A service bench turns this nut to shift a pipette's first stop up or down by 0.75 mm, from above, through a gap of at least 4.8 mm between handle and button cap. Taking the body's top end as zero, the body has a 15 × 0.75 mm internal thread from 10 to 4 mm below and a plain 15.2 mm bore above that; a sprung sleeve, with a rim from 10.2 to 13.7 mm across, presses up on the nut with about 10 N at 9 mm below; the handle, 17.8 mm wide inside, has its ceiling 3 mm above, with a 12.8 mm hole, and its top 5.6 mm above. A 9 mm acetal button stem slides and turns inside the nut and must not drag it round, also when the sleeve is pressed away, so a dry 12.5 × 1.5 mm O-ring brakes it; 50,000 a year.

One turn of the 0.75 mm thread covers the whole shift in either direction, so the nut needs end stops one turn away. A 1.5 mm flange does this: it stands midway in the 3 mm between body and handle, with 0.75 mm free on each side.

- **Material:** PA6, because the acetal stem runs in it, and acetal on acetal tends to squeak and wear. The bore is 9.2 mm at the top and widens to 9.5 mm at the foot for draft.
- **Brake:** the O-ring's groove is 12.8 mm across in a 15.2 mm bore. That leaves 1.2 mm for a 1.5 mm cord, a squeeze of 20%. It grips the body directly, so it still holds when the sleeve's force is off the thread.
- **Spanner:** a 12.5 mm neck stands in the handle's hole, with its end 0.4 mm below the top. Four notches, 1.6 mm wide and 1.5 mm deep, are open upward for a forked spanner.
- **Moulding:** two slides form thread and groove.

The part in CadQuery (millimetres):

```python
"""Calibration nut. Its foot is at z = 0, which is 9 mm below the body's top end.

TOP, CEILING, BODY_TOP, STOP_TOP, CAL_TOP and RING_FOOT are levels above the handle's mouth, which is 111 mm below the body's top end.
"""

from math import radians, tan
import cadquery as cq

DRAFT = 0.6
SLOPE = tan(radians(DRAFT))
TOP = 116.6
CEILING = 114
NECK_HOLE = 12.8
BODY_TOP = 111
CAL_THREAD = (15, 0.75)
STEM_D = 9
STOP_TOP = 102
CAL_PLAY = 0.75
CAL_TOP = 107
RING_GROOVE = (12.8, 2.1)
RING_FOOT = CAL_TOP + CAL_PLAY


def outline(*points, plane="XZ"):
    """A closed outline through the points: (radius, z) for a revolve."""
    return cq.Workplane(plane).polyline(points).close()


# From the foot: thread, the friction ring's groove, flange, and a neck with notches for the spanner, which stands in the handle's top
r, bore, neck, root = CAL_THREAD[0] / 2, STEM_D / 2 + 0.1, NECK_HOLE / 2 - 0.15, RING_GROOVE[0] / 2
groove, lo, hi, h = (z - STOP_TOP for z in (RING_FOOT, BODY_TOP + CAL_PLAY, CEILING - CAL_PLAY, TOP - 0.4))
nut = outline(
    (bore + h * SLOPE, 0), (r, 0), (r, groove), (root, groove), (root, groove + RING_GROOVE[1]), (r, groove + RING_GROOVE[1]),
    (r, lo), (8.5, lo), (8.5, hi), (neck, hi), (neck, h), (bore, h),
).revolve(360, (0, 0), (0, 1))
notches = (
    cq.Workplane("XY", origin=(0, 0, h - 1.5))
    .polarArray(5.5, 0, 360, 4)
    .rect(3, 1.6)
    .extrude(2)
)

result = nut.cut(notches)
```
